This part closes the rear of a tiny tilting camera head and lets the camera's ribbon out. Measured from the tilt axis, the ABS housing's open rim lies 1.5 mm behind it and is centred 1.2 mm below it, 9.8 mm square outside and 7.8 mm inside; the camera's back stands 2.0 mm inside the rim. The ribbon leaves level with the axis, on the middle line, through a neck 4.5 mm wide, but its tail is already 9.5 mm wide when the head is closed. The head tilts 60° nose down, past fixed spring legs 6.8 mm behind the axis, in dry air and with no load but handling; 200,000 a year.

The ribbon's tail is too wide to thread through a slot that fits its neck. The slot is therefore open at one side, and the part slips over the neck sideways. The slot is 1.0 mm high, starts 0.25 mm beyond the ribbon's edge, and leaves a 2.4 mm bridge that holds the two halves together.

ABS glues well to the ABS housing, and the shape moulds without slides. The plate is 9.8 mm square, flush with the housing, and 1.0 mm thick. At 60° of tilt its lower corner reaches 2.5 x cos 60° + 6.1 x sin 60° = 6.5 mm behind the axis, just clear of the spring legs at 6.8.

A 7.7 mm square step enters the housing by 0.8 mm. It centres the part for gluing, with 0.05 mm of play on each side, and stays 1.2 mm away from the camera.

The model, in FreeCAD:

```python
"""Camera back. The origin is on the tilt axis; z points the way the camera looks, and y points up."""

import FreeCAD as App
import Part
from FreeCAD import Vector

THIN = 1.0
SEAM = 11.3
TILT_Y = -47
HEAD_W = 9.8
HEAD_Z = 10.1
HEAD_BACK = -45.5
HEAD_WALL = 1
RIBBON_W = 4.5


def block(xs, ys, z0, z1):
    """A rib, pad or pocket between two x and two y, from z0 to z1."""
    corner = Vector(min(xs), min(ys), min(z0, z1))
    return Part.makeBox(abs(xs[1] - xs[0]), abs(ys[1] - ys[0]), abs(z1 - z0), corner)


def about(middle, width):
    return middle - width / 2, middle + width / 2


HEAD_DROP = HEAD_Z - SEAM
HEAD_TAIL = TILT_Y - HEAD_BACK
HEAD_ROOM = HEAD_W - 2 * HEAD_WALL


def make_camera_back():
    back = block(about(0, HEAD_W), about(HEAD_DROP, HEAD_W), HEAD_TAIL, HEAD_TAIL - THIN)
    back = back.fuse(block(about(0, HEAD_ROOM - 0.1), about(HEAD_DROP, HEAD_ROOM - 0.1), HEAD_TAIL, HEAD_TAIL + 0.8)).removeSplitter()
    back = back.cut(block((-RIBBON_W / 2 - 0.25, HEAD_W), about(0, THIN), HEAD_TAIL - THIN, 0))  # open at the side, to slip over the ribbon's neck
    return back.removeSplitter()


result = make_camera_back()
Part.show(result)
```
